Lead engineer to gear design: I need the large wheel of a spur stage that drives a robot's hollow reducer, 3:1. One per robot, 200 a year.

The pinion has 32 teeth of module 1.5, 20° pressure angle, at 96 mm centre distance. Datum is the end face of the reducer's input sleeve, which points down. The pinion's teeth reach from 12.5 mm below it to 3.5 mm above.

The sleeve is Ø75.96 outside and Ø49 inside, with six M5 threads on Ø64. A Ø45 pipe stands in the middle and turns separately. The chamber is Ø162; its floor lies 13.5 mm below the datum, and the reducer's case 4.5 mm above.

Peak torque is 38 N m at the wheel, speed up to 1,085 rpm, both ways, in grease. Keep the inertia low.

Ratio and centre distance fix 96 teeth and an outside diameter of 147 mm, which leaves 7.5 mm to the chamber wall.

The wheel is 13 mm thick: 11 mm below the sleeve's face and 2 mm round it. The Ø76 recess in those 2 mm centres the wheel on the sleeve, so the screws need not. Floor and case each stay 2.5 mm away.

The peak tooth force is 38 / 0.072 = 530 N. Over 13 mm of face that bends the tooth with about 60 N/mm², so wear decides the material: 42CrMo4, hobbed, with induction-hardened teeth.

Six M5 screws go in from below, with heads sunk 5.5 mm so that they miss the floor. The Ø49 bore clears the pipe by 2 mm. Six Ø20 holes on Ø106 cut the inertia and leave a 7 mm rim under the teeth.

CAD program (FreeCAD, mm):

```python
"""J1 wheel. z = 0 is its lower face and z points up; the end face of the reducer's sleeve lies at z = 11."""

import math
import FreeCAD as App
import Part
from FreeCAD import Vector

LEAD = 0.5  # lead-in of seats and shafts
PRESSURE = math.radians(20)

MODULE = 1.5
COUNT = 96
THINNING = 0.08
HEIGHT = 13
STEP = HEIGHT - 2  # height of the seat's floor

J1_BORE = 48
SEAT = 76


def polar(r, angle, z=0):
    return Vector(r * math.cos(math.radians(angle)), r * math.sin(math.radians(angle)), z)


def circle_of(count, pcd, start=0, z=0):
    return [polar(pcd / 2, start + k * 360 / count, z) for k in range(count)]


def half_tooth_angle(r):
    pitch = MODULE * COUNT / 2
    angle = math.acos(pitch * math.cos(PRESSURE) / r)
    return math.degrees((math.pi * MODULE / 2 - THINNING) / (2 * pitch) + math.tan(PRESSURE) - PRESSURE - math.tan(angle) + angle)


def make_teeth(start, end):
    """A prism with the outline of the teeth."""
    pitch = MODULE * COUNT / 2
    root, tip = pitch - 1.25 * MODULE, pitch + MODULE
    radii = (root, (root + tip) / 2, tip)
    edges = []
    for k in range(COUNT):
        a, after = k * 360 / COUNT, (k + 1) * 360 / COUNT
        rise = [polar(r, a - half_tooth_angle(r), start) for r in radii]
        fall = [polar(r, a + half_tooth_angle(r), start) for r in reversed(radii)]
        edges.append(Part.Arc(*rise).toShape())
        edges.append(Part.LineSegment(rise[-1], fall[0]).toShape())
        edges.append(Part.Arc(*fall).toShape())
        edges.append(Part.LineSegment(fall[-1], polar(root, after - half_tooth_angle(root), start)).toShape())
    return Part.Face(Part.Wire(edges)).extrude(Vector(0, 0, end - start))


def make_blank():
    """The turned shape; its outer chamfers run on past the tips of the teeth."""
    bore, seat = (J1_BORE + 1) / 2, SEAT / 2
    outer = MODULE * (COUNT + 2) / 2 - LEAD
    past = 2
    section = [
        (bore + LEAD, 0),
        (outer, 0),
        (outer + past, past),
        (outer + past, HEIGHT - past),
        (outer, HEIGHT),
        (seat + LEAD, HEIGHT),
        (seat, HEIGHT - LEAD),
        (seat, STEP),
        (bore + LEAD, STEP),
        (bore, STEP - LEAD),
        (bore, LEAD),
    ]
    points = [Vector(r, 0, z) for r, z in section]
    blank = Part.Face(Part.makePolygon(points + points[:1])).revolve(Vector(0, 0, 0), Vector(0, 0, 1), 360)
    # the seam lies in a gap between two teeth
    return blank.rotated(Vector(0, 0, 0), Vector(0, 0, 1), 180 / COUNT)


def make_j1_wheel():
    over = 1
    wheel = make_blank().common(make_teeth(-over, HEIGHT + over))
    cuts = []
    # screws, M5 with sunk heads
    for p in circle_of(6, 64, z=-over):
        cuts.append(Part.makeCylinder(5.5 / 2, STEP + 2 * over, p))
        cuts.append(Part.makeCylinder(10 / 2, 5.5 + over, p))
    # lightening holes
    for p in circle_of(6, 106, 30, z=-over):
        cuts.append(Part.makeCylinder(20 / 2, HEIGHT + 2 * over, p))
    return wheel.cut(cuts)


result = make_j1_wheel()
Part.show(result)
```
